- Job: front end of a servo motor. It carries the drive-side bearing and bolts the motor to the machine.
- Datum: mounting face z = 0, shaft axis, z to the rear.
- Machine: spigot 80 j6, 3 high; flange 96 square; four M6 screws driven from behind, on a 100 circle at 45°.
- Bearing 20 × 47 × 14 at z = 5.5 to 19.5, sliding, with a wave spring in the 2 mm before it.
- A driven hub may come up to z = 0.
- Stator: face at z = 29.5, 96 square with 18 mm corner notches; spigot Ø84.94, 2 high, with a nose 5.7 wide out to radius 45.2 at 270°.
- Coil ends and insulation: radius 28.3 to 40.3, forward to z = 17.9.
- Four M5 tie screws at (22.5, 42.5) and its quarter turns, tips at z = 9.5.
- Loads: 534 N across the bearing, 10.5 Nm.
- Splashes outside; 20,000 a year.

The shield has to hold spigot, bearing and stator on one axis and close the front. At 20,000 a year I die cast it in A380, then turn it from both sides.

- The flange is 10 mm thick, with screw seats sunk to 8. The body behind it follows the stator's notches, so the M6 heads have room.
- The web is 4 mm thick, and four ribs at 45° tie the bearing hub to the outer wall.
- The seat is Ø47.01, from z = 3.5 to 19.5, which gives the bearing its length and the spring its 2 mm. A lip with a 35 mm bore backs the spring.
- The hub's face lies at z = 1.5, so a driven hub cannot rub.
- An 85 mm register, 2.3 deep, takes the stator's spigot, and a cast keyway clocks its nose.
- The M5 threads begin at z = 19.5 under cored leads. The screws engage 10 mm, two diameters in aluminium, and the holes stay blind against splashes.

The model, in CadQuery:

```python
"""Front shield."""

from math import cos, radians, sin, tan
import cadquery as cq

FRAME = 96
HALF = FRAME / 2
LOBE = 30                       # half the width of a side, between the corner notches
LOBE_R, NOTCH_R = 2.5, 5.5      # the notch clears the head of an M6 mounting screw
FLANGE_T, FLANGE_PARTING = 10, 7.5
STACK_Z0 = 29.5
FLANGE_D, SPIGOT_D, SPIGOT_H = 120, 80, 3
MOUNT_PCD, MOUNT_D = 100, 7
MOUNT_SEAT_D, MOUNT_SEAT_Z = 15, 8  # sunk screw seats behind the flange
DRAFT, CORE_DRAFT, STOCK, LEAD_IN = 1, 2, 0.5, 0.5
ROOM_R, BAY_R = 42, 44          # a round room with a bay behind each side
FRONT_BAY = (-16, 26.5)
ALL_SIDES = (0, 90, 180, 270)
WEB = 4
RIB_T = 3
FAR = 70                        # a cutter's reach, past the corners
PITCH = {3: 0.5, 4: 0.7, 5: 0.8, 6: 1}


def pinwheel(x, y):
    """A place in the top side, and the same place in the other three."""
    return [(x, y), (-y, x), (-x, -y), (y, -x)]


TIES = pinwheel(22.5, 42.5)
TIE_TAP_Z, TIE_TAP = 19.5, 11.5  # the thread begins under a cored lead
REGISTER_D = 85
REGISTER_DEPTH = 2.3
KEY_W, KEY_R, KEY_CORNER, KEYWAY_DEPTH, KEY_PLAY = 5.7, 45.2, 0.5, 4, 0.5  # the nose that clocks each shield
FRONT_BEARING, FRONT_BEARING_Z = (20, 47, 14), 5.5   # 6204-2RS, slides in its seat
FRONT_BEARING_Z1 = FRONT_BEARING_Z + FRONT_BEARING[2]
SEAT_FIT = 0.01                 # k5 on the shaft, H6 in the shields
WAVE_GAP = 2
FRONT_HUB_R, FRONT_HUB_Z, FRONT_LIP_D = 27.5, 1.5, 35  # set back from a driven hub that lies on the shaft's shoulder
RECESS_R, RECESS_Z = 36, 6.5


def polar(r, angle):
    return r * cos(radians(angle)), r * sin(radians(angle))


MOUNTS = [polar(MOUNT_PCD / 2, side + 45) for side in ALL_SIDES]


def turned(*points, r=0):
    """A solid turned round the Z axis from half its section, in (radius, z) points."""
    section = cq.Sketch().polygon([*points, points[0]])
    if r:
        section = section.vertices().fillet(r).reset()
    return cq.Workplane("XZ").placeSketch(section).revolve(360, (0, 0, 0), (0, 1, 0))


def drafted(outline, z, height, taper=DRAFT):
    """An outline extruded from z, up or down, narrowing as it goes."""
    return cq.Workplane("XY", origin=(0, 0, z)).placeSketch(outline).extrude(height, taper=taper)


def body_outline():
    """The square with a notch in each corner."""
    middle = cq.selectors.BoxSelector((-HALF + 1, -HALF + 1, -1), (HALF - 1, HALF - 1, 1))
    return (
        cq.Sketch()
        .rect(FRAME, 2 * LOBE)
        .rect(2 * LOBE, FRAME)
        .clean()
        .vertices(middle).fillet(NOTCH_R).reset()
        .vertices(-middle).fillet(LOBE_R).reset()
    )


def flange_outline():
    return (
        cq.Sketch()
        .rect(FRAME, FRAME)
        .circle(FLANGE_D / 2, mode="i")
        .vertices().fillet(4).reset()
    )


def room_outline(r, bay):
    """A round room with a bay behind each side."""
    a, b = bay
    bays = [
        cq.Location((0, 0, 0), (0, 0, 1), side) * cq.Location((BAY_R / 2, (a + b) / 2, 0))
        for side in ALL_SIDES
    ]
    return (
        cq.Sketch()
        .circle(r + 0.01)
        .push(bays).rect(BAY_R, b - a).reset()
        .clean()
        .vertices().fillet(2.2).reset()
    )


def core(mouth, z, depth, r=0.8, taper=CORE_DRAFT):
    """Die steel that enters down from its mouth at z, with draft and a rounded end."""
    return drafted(mouth, z, -depth, taper).faces("<Z").edges().fillet(r)


def core_pin(d, depth, draft=1.5):
    """A tapered pin from z = 0 down."""
    return (
        turned((0, 0), (d / 2, 0), (d / 2 - depth * tan(radians(draft)), -depth), (0, -depth))
        .edges("%CIRCLE").edges("<Z").fillet(0.5)
    )


def tap_drill_depth(d, depth):
    return depth + 1.5 * PITCH[d] + 0.1


def tapped_hole(d, depth, point=140):
    """A blind thread from z = 0 down, with the tap drill's run-on and point."""
    r, drilled = (d - PITCH[d]) / 2, tap_drill_depth(d, depth)
    return turned((0, 0), (d / 2, 0), (d / 2, -depth), (r, -depth), (r, -drilled),
                  (0, -drilled - r * tan(radians(90 - point / 2))))


def keyway(z):
    """A cast seat for the stack's nose, from z down."""
    mouth = (
        cq.Sketch()
        .push([(0, -KEY_R - KEY_PLAY + 5 / 2)]).rect(KEY_W + KEY_PLAY, 5).reset()
        .vertices().fillet(KEY_CORNER + 0.3).reset()
    )
    return core(mouth, z, KEYWAY_DEPTH, r=0.5)


def from_rear(tool, places, z):
    """The tool at each of the places, from z down."""
    return cq.Workplane("XY").newObject([tool.val().moved(cq.Location((x, y, z))) for x, y in places])


def front_shield_casting():
    top, web, floor, slope = STACK_Z0 + STOCK, RECESS_Z + WEB, WEB, tan(radians(3))
    hub_z, seat_r, seat_z = FRONT_BEARING_Z1 + STOCK, FRONT_BEARING[1] / 2 - STOCK, FRONT_BEARING_Z - WAVE_GAP + STOCK
    nose, lip_r = -SPIGOT_H - STOCK, FRONT_LIP_D / 2 - STOCK

    # flange plate, parted near its rounded back edge
    casting = (
        drafted(flange_outline(), FLANGE_PARTING, FLANGE_T - FLANGE_PARTING)
        .faces(">Z").edges().fillet(1.5)
        .cut(from_rear(core_pin(MOUNT_SEAT_D, FLANGE_T - MOUNT_SEAT_Z, 10), MOUNTS, FLANGE_T))
        .union(drafted(flange_outline(), FLANGE_PARTING, -(FLANGE_PARTING + STOCK)))
        .union(drafted(body_outline(), FLANGE_PARTING, top - FLANGE_PARTING))
    )

    # room for the coil ends; the web follows the recess, and four ribs stiffen the bearing hub
    hub = turned((0, floor - 1), (RECESS_R + 3.4, floor - 1), (RECESS_R + 2.9, web - 2), (RECESS_R + 1, web), (FRONT_HUB_R + 1.3, web),
                 (FRONT_HUB_R + 0.3, web + 1), (FRONT_HUB_R - 0.2, hub_z), (0, hub_z))
    ribs = (
        cq.Workplane("XY", origin=(0, 0, floor - 1))
        .polarArray((FRONT_HUB_R + ROOM_R) / 2, 45, 360, 4)
        .rect(ROOM_R - FRONT_HUB_R + 3, RIB_T + 1)
        .extrude(web + 5.3 - floor, taper=3)
    )
    casting = (
        casting
        .cut(core(room_outline(ROOM_R, FRONT_BAY), top, top - floor, taper=1.5))
        .cut(keyway(top))
        .union(hub)
        .union(ribs)
    )

    # spigot, and the recess round the hub
    casting = (
        casting
        .union(turned((RECESS_R - 3, 0), (SPIGOT_D / 2 + 1.4, 0), (SPIGOT_D / 2 + 1.4, -STOCK),
                      (SPIGOT_D / 2 + 0.7, -STOCK - 0.7), (SPIGOT_D / 2 + STOCK, nose), (RECESS_R - 3, nose)))
        .cut(turned((FRONT_HUB_R - 12 * slope, RECESS_Z - 12), (RECESS_R + 12 * slope, RECESS_Z - 12),
                    (RECESS_R, RECESS_Z), (FRONT_HUB_R, RECESS_Z), r=1.5))
        .cut(turned((0, nose), (RECESS_R - 2, nose), (RECESS_R - 2, FRONT_HUB_Z - STOCK), (0, FRONT_HUB_Z - STOCK)))
    )

    # cored bearing seat, stepped leads for the tie screws, and mounting holes
    casting = (
        casting
        .cut(core_pin(2 * seat_r, hub_z - seat_z, CORE_DRAFT).translate((0, 0, hub_z)))
        .cut(turned((0, nose), (lip_r, nose), (lip_r - 0.4, seat_z), (0, seat_z)))
    )
    for z, size, end in ((top, 6.3, TIE_TAP_Z), (TIE_TAP_Z, 4, floor)):
        casting = casting.cut(from_rear(core_pin(size, z - end), TIES, z))
    return casting.cut(from_rear(core_pin(MOUNT_D - 0.5, FLANGE_T), MOUNTS, MOUNT_SEAT_Z))


spigot, seat, lip, register = SPIGOT_D / 2, (FRONT_BEARING[1] + SEAT_FIT) / 2, FRONT_LIP_D / 2, REGISTER_D / 2
seat_z, c = FRONT_BEARING_Z - WAVE_GAP, LEAD_IN

result = (
    front_shield_casting()
    # flange face and spigot
    .cut(turned((FAR, 0), (spigot, 0), (spigot, c - SPIGOT_H), (spigot - c, -SPIGOT_H), (0, -SPIGOT_H), (0, -9), (FAR, -9)))
    # hub, bearing seat, register and stack face
    .cut(turned((0, -9), (FRONT_HUB_R + 2, -9), (FRONT_HUB_R + 2, FRONT_HUB_Z), (lip, FRONT_HUB_Z), (lip, seat_z), (seat, seat_z),
                (seat, FRONT_BEARING_Z1 - c), (seat + c, FRONT_BEARING_Z1), (FRONT_HUB_R + 2, FRONT_BEARING_Z1),
                (FRONT_HUB_R + 2, STACK_Z0 - REGISTER_DEPTH), (register, STACK_Z0 - REGISTER_DEPTH), (register, STACK_Z0 - 0.3),
                (register + 0.3, STACK_Z0), (FAR, STACK_Z0), (FAR, STACK_Z0 + 2), (0, STACK_Z0 + 2)))
    .cut(cq.Workplane("XY").pushPoints(MOUNTS).circle(MOUNT_D / 2).extrude(FLANGE_T))
    .cut(from_rear(tapped_hole(5, TIE_TAP), TIES, TIE_TAP_Z))
)
```
